Each wheel motor of a mobile robot lies inside a channel rail, and this part holds it there. A robot has four, and we build one robot a year. Distances along the rail are from the wheel's axle.
- Rail: 42.6 mm wide inside, closed on top, open below. The top wall's inside face is 21.31 mm above the axle's centre. M4 clearance holes 24 mm from the axle: one in the top on the centreline, two in each side, 16 mm above and below the motor's axis.
- Motor: gearbox 36 mm across, face 30 mm from the axle, four M4 threads 8 mm deep on a 16 mm square. Its shaft's collar is 10.2 mm across.
- A gear on the axle has a tip radius of 19.6 mm and must run free. So must its mate on the motor's shaft, whose rim reaches back to 19.3 mm from the axle.
- Stall torque is 2.3 N m.
- The motor's axis must meet the axle's without adjustment.

Position matters most here, since two gears must mesh without shims. I mill the mount from 6061, 12 mm thick and 42.3 mm square, so it slides into the rail and is drawn up against the top wall. Five M4 threads in its edges, 9 mm deep, tie it to three walls.

The gearbox sits in a recess 36.05 mm across and 2 mm deep, which centres it; the screws only clamp it and hold its torque. Their heads lie in counterbores 5.2 mm deep. That leaves 4.8 mm under each head, and an M4 x 12 screw then reaches 7.2 mm into the motor.

The front face is 20 mm from the axle, only 0.4 mm beyond the gear's tips. A groove 12.7 mm wide and 1 mm deep across the face raises that to 1.4 mm. The gear on the motor's shaft runs 0.7 mm from the face, so the screw heads, 4 mm high, lie 1.2 mm below it. The 14 mm bore passes the shaft's collar.

The model, in build123d:

```python
"""Motor mount. The gearbox is piloted in the recess; the groove clears the tips of the axle's gear.

The origin is on the motor's axis in the rear face, 32 mm from the axle; +Z points to the axle, +Y to the rail's top wall.
"""

from build123d import *

NEAR, FAR = -1, 1
SIDES = (NEAR, FAR)
UNDER = (Align.CENTER, Align.CENTER, Align.MAX)
TRIPOD_D = 6.35  # 1/4-20 UNC, not used in this part
PITCHES = {3: 0.5, 4: 0.7, TRIPOD_D: 1.27}
M4_CLEAR = 4.3
FACE_SQUARE = 16  # four M4 on a 16 square: the goBILDA motor face and hub pattern
LEAD_IN = 0.3
CHANNEL = 47.625
WALL = 2.5
HALF = CHANNEL / 2
INSIDE = HALF - WALL
GRID = 8
BIG_HOLE = 14
BLOCK_WIDTH = 42.3
EDGE_TAP = 9
MOUNT_THICK = 12
MOUNT_FRONT = 4
MOUNT_RECESS = 2
MOUNT_CBORE_D = 7.5
MOUNT_CBORE = 5.2
MOUNT_RELIEF = (12.7, 1)
GEARBOX_SEAT_D = 36.05


def square(across, along=None):
    return [(x * across / 2, y * (along or across) / 2) for x in (-1, 1) for y in (-1, 1)]


def tap_drill_depth(d, depth):
    return depth + 3.5 * PITCHES[d]


def tapped(d, depth):
    """A blind tapped hole at the current locations."""
    Hole(d / 2, depth)
    Hole((d - PITCHES[d]) / 2, tap_drill_depth(d, depth))


def facing(z, way):
    return Plane((0, 0, z), z_dir=(0, 0, way))


def block_outline():
    with BuildSketch() as shape:
        with Locations((0, INSIDE - BLOCK_WIDTH / 2)):
            RectangleRounded(BLOCK_WIDTH, BLOCK_WIDTH, 1)
    return shape.sketch


MOUNT_EDGE_HOLES = [((0, INSIDE, MOUNT_THICK - MOUNT_FRONT), (0, 1, 0)),
                    *(((way * BLOCK_WIDTH / 2, y, MOUNT_THICK - MOUNT_FRONT), (way, 0, 0)) for way in SIDES for y in (-2 * GRID, 2 * GRID))]

with BuildPart() as part:
    extrude(block_outline(), amount=MOUNT_THICK)
    Hole(BIG_HOLE / 2)
    with Locations(facing(0, -1)):
        Hole(GEARBOX_SEAT_D / 2, MOUNT_RECESS)
    chamfer(part.faces().sort_by(Axis.Z)[0].inner_wires().edges(), LEAD_IN)
    with Locations((0, 0, MOUNT_THICK)):
        Box(CHANNEL, *MOUNT_RELIEF, align=UNDER, mode=Mode.SUBTRACT)
    with Locations(*[(x, y, MOUNT_THICK) for x, y in square(FACE_SQUARE)]):
        CounterBoreHole(M4_CLEAR / 2, MOUNT_CBORE_D / 2, MOUNT_CBORE)
    with Locations(*[Plane(at, z_dir=out) for at, out in MOUNT_EDGE_HOLES]):
        tapped(4, EDGE_TAP)

result = part.part
```
